- Closes the battery pack of a toy quadcopter for good, and keeps its connector from being dragged out when the pack is unplugged.
- Datum: the seat in the case's rim, at the pack's middle; X forward, Y left, Z up; mm.
- Seat recess: 40.2 x 21.6, 0.4 deep, front left corner cut 1.85, the other corners 0.6 radius. Inside it the case is open, 39.5 x 20.9, which leaves a seat 0.35 wide all round. The case is ABS V0.
- Connector: 4.6 x 10.4, centred at (17.2, 1), top level with the seat.
- Five mating blades enter from above, each 2.6 long in X and 0.5 thick, at 2.0 pitch in Y.
- The aircraft's deck lies at z 1.15 when the pack is latched. Pushing the pack home may press the two together.
- A lithium cell lies underneath.
- One a pack, 100,000 a year.

A flat plate with a ridge for the weld is enough, because the case's recess locates it. It is injection moulded in the same flame-retardant ABS as the case, so the two can be welded ultrasonically and the pack has no catch for a child to open.

Flat on flat, the weld would be patchy, and the lid could come off over the cell. So the underside has a pointed ridge all round, the energy director, starting at the plate's edge, 0.2 mm high and 0.23 mm wide at its foot. Even with the lid pushed to one side, 0.25 mm of its edge lies on the seat, so the ridge always meets it; it melts down in the weld and lets the plate down onto the seat.

At 40.1 x 21.5 mm it has 0.05 mm of play all round. It is 1 mm thick, which leaves 0.15 mm below the deck: the pack can be pushed that far past its resting place before the lid stops it.

One slot, 3.2 x 9.4 mm at its inner face, lets all five blades through. It is smaller than the connector by 0.7 mm at each end in X and 0.5 mm at each side in Y, so its edges hold the connector down when the blades are pulled out. The slot's walls flare outward at 20 degrees and guide the blades in.

The part in CadQuery (millimetres):

```python
"""Battery lid. It holds the socket down; the blades of the aircraft's header, or of the charging lead's plug, pass through its slot.

Drawn as moulded, with the ridge that melts down in the weld, and with the plate at its height in the aircraft: the seat, z 0 in the brief, is at z 18.65 here.
"""

import math
import cadquery as cq

SEAM_Z = 21
DECK_T = 1.2
DECK_Z = SEAM_Z - DECK_T
HEADER_X = 17.2
HEADER_Y = 1
HEADER_W = 10.4
CONTACT_W = 2.6
CASE_L = 41.4
CASE_W = 22.8
CASE_R = 1.2
CASE_KEY = 2.2
LID_T = 1
LID_RIM = 0.6
RIDGE_H = 0.2
RIDGE_W = 0.23
RIDGE_SLOPE = 27  # of both its sides, in degrees from upright; leaves a tip 0.03 wide, which the mould can fill
OVERTRAVEL = 0.15  # the pack can be pushed this much past its resting place, so that its latches spring in
LID_Z = DECK_Z - OVERTRAVEL - LID_T

edge = LID_RIM + 0.05
inside = edge + RIDGE_W
slope_run = RIDGE_H * math.tan(math.radians(RIDGE_SLOPE))
slot_run = LID_T * math.tan(math.radians(20))


def keyed_plan(inset):
    """A rectangle whose front left corner is cut off, so that the battery goes in one way round only.

    It lies that much inside the case's rim.
    """
    return (
        cq.Sketch()
        .rect(CASE_L - 2 * inset, CASE_W - 2 * inset)
        .vertices("<X or <Y")
        .fillet(CASE_R / 2 + edge - inset)
        .reset()
        .vertices(">X and >Y")
        .chamfer(CASE_KEY - inset * (2 - math.sqrt(2)))
        .reset()
    )


def sloped(seat_inset, tip_inset):
    """A block from the ridge's tip up to the seat, with sloping sides."""
    return (
        cq.Workplane("XY", origin=(0, 0, LID_Z - RIDGE_H))
        .placeSketch(
            keyed_plan(tip_inset),
            keyed_plan(seat_inset).moved(cq.Location(cq.Vector(0, 0, RIDGE_H))),
        )
        .loft(ruled=True)
    )


plate = cq.Workplane("XY", origin=(0, 0, LID_Z)).placeSketch(keyed_plan(edge)).extrude(LID_T)

# energy director: a pointed ridge round the underside, from the plate's edge inward
ridge = sloped(edge, edge + slope_run).cut(sloped(inside, inside - slope_run))

slot = (
    cq.Workplane("XY", origin=(HEADER_X, HEADER_Y, LID_Z))
    .rect(CONTACT_W + 0.6, HEADER_W - 1)
    .workplane(offset=LID_T)
    .rect(CONTACT_W + 0.6 + 2 * slot_run, HEADER_W - 1 + 2 * slot_run)
    .loft(ruled=True)
)

result = plate.union(ridge).cut(slot)
```
